Three small balls ride on a soft strap below a pool cleaner, as movable ballast and as bumpers that slip off a step's edge smoothly. Each is made of two halves round a steel ring; design the half that enters the other.

From the seam, on the ball's axis: the ring is 22 mm outside, 20 mm inside and 9.5 mm long, and lies half in each shell. It must not rattle along the axis. The mating half is ASA, 29 mm across, with a recess 25.9 mm across and 2.4 mm deep. The strap, 13 × 4 mm, passes through the centre and should be gripped firmly enough to stay put, but a hand must be able to force the ball along.

Water may get inside. Knocks reach 30 N, in sun and chlorine. With three per cleaner we need 120,000 a year.

At 120,000 a year this wants a mould that simply opens and shuts, so every inside shape draws toward the seam.

The shell is ASA, to weld to its mate: a half ball 29 mm across with a 2.4 mm lip and a 0.4 mm ridge that melts. The seam need only be strong, since water may enter.

The room inside is part of a 12 mm radius sphere, trimmed to 11.2 mm radius near the seam. The trimmed wall centres the ring with 0.2 mm to spare. The sphere closes in on the ring's edge 4.8 mm from the seam, so it holds the ring lengthwise without extra ribs.

The strap's mouth is 12.5 × 3.9 mm at the outside and widens inward by 1° for the core. It squeezes each edge of the strap by 0.25 mm, and that friction keeps the ball in place.

The model, in CadQuery:

```python
"""Ball base."""

import math
import cadquery as cq

DRAFT = 1
STRAP_WIDE = 13
STRAP_THICK = 4
PINCH = 0.25  # by which the ball's mouth squeezes each edge of the strap
BALL_D = 29
BALL_WALL = 2.5
BALLAST_D = 22
LIP_HIGH = 2.4
RIDGE = 0.4  # the ridge that melts in ultrasonic welding, so that the seam closes by as much


def tan(degrees):
    return math.tan(math.radians(degrees))


def lip_outline(inner, outer, way):
    """The lip by which one shell sits in the other, with the ridge on its tip"""
    middle, draft = (inner + outer) / 2, LIP_HIGH * tan(DRAFT)
    return [(r, way * z) for r, z in [(inner, -0.5), (outer, -0.5), (outer - draft, LIP_HIGH), (middle + 0.1, LIP_HIGH + RIDGE),
                                      (middle - 0.1, LIP_HIGH + RIDGE), (inner + draft, LIP_HIGH)]]


def seam_lip(radius, wall, way):
    points = lip_outline(radius - wall + 0.05, radius - wall / 2, way)
    return cq.Workplane("XZ").polyline(points).close().revolve(360, (0, 0, 0), (0, 1, 0))


def ball_mouth():
    thick, wide = STRAP_THICK - 0.1, STRAP_WIDE - 2 * PINCH - 0.1
    low, high = BALL_D / 4, BALL_D / 2 + 1
    more = 2 * (high - low) * tan(DRAFT)
    return (
        cq.Workplane("XY", origin=(0, 0, low))
        .rect(thick + more, wide + more)
        .workplane(offset=high - low)
        .rect(thick, wide)
        .loft(ruled=True)
    )


radius, seat = BALL_D / 2, BALLAST_D / 2 + 0.2
cone = cq.Solid.makeCone(seat + 0.3, seat - 0.3, BALL_D, cq.Vector(0, 0, -BALL_D / 2))
room = cq.Workplane("XY").sphere(radius - BALL_WALL).intersect(cq.Workplane(obj=cone))

result = (
    cq.Workplane("XY")
    .sphere(radius, angle1=0)
    .cut(room)
    .union(seam_lip(radius, radius - seat, -1))
    .cut(ball_mouth())
)
```
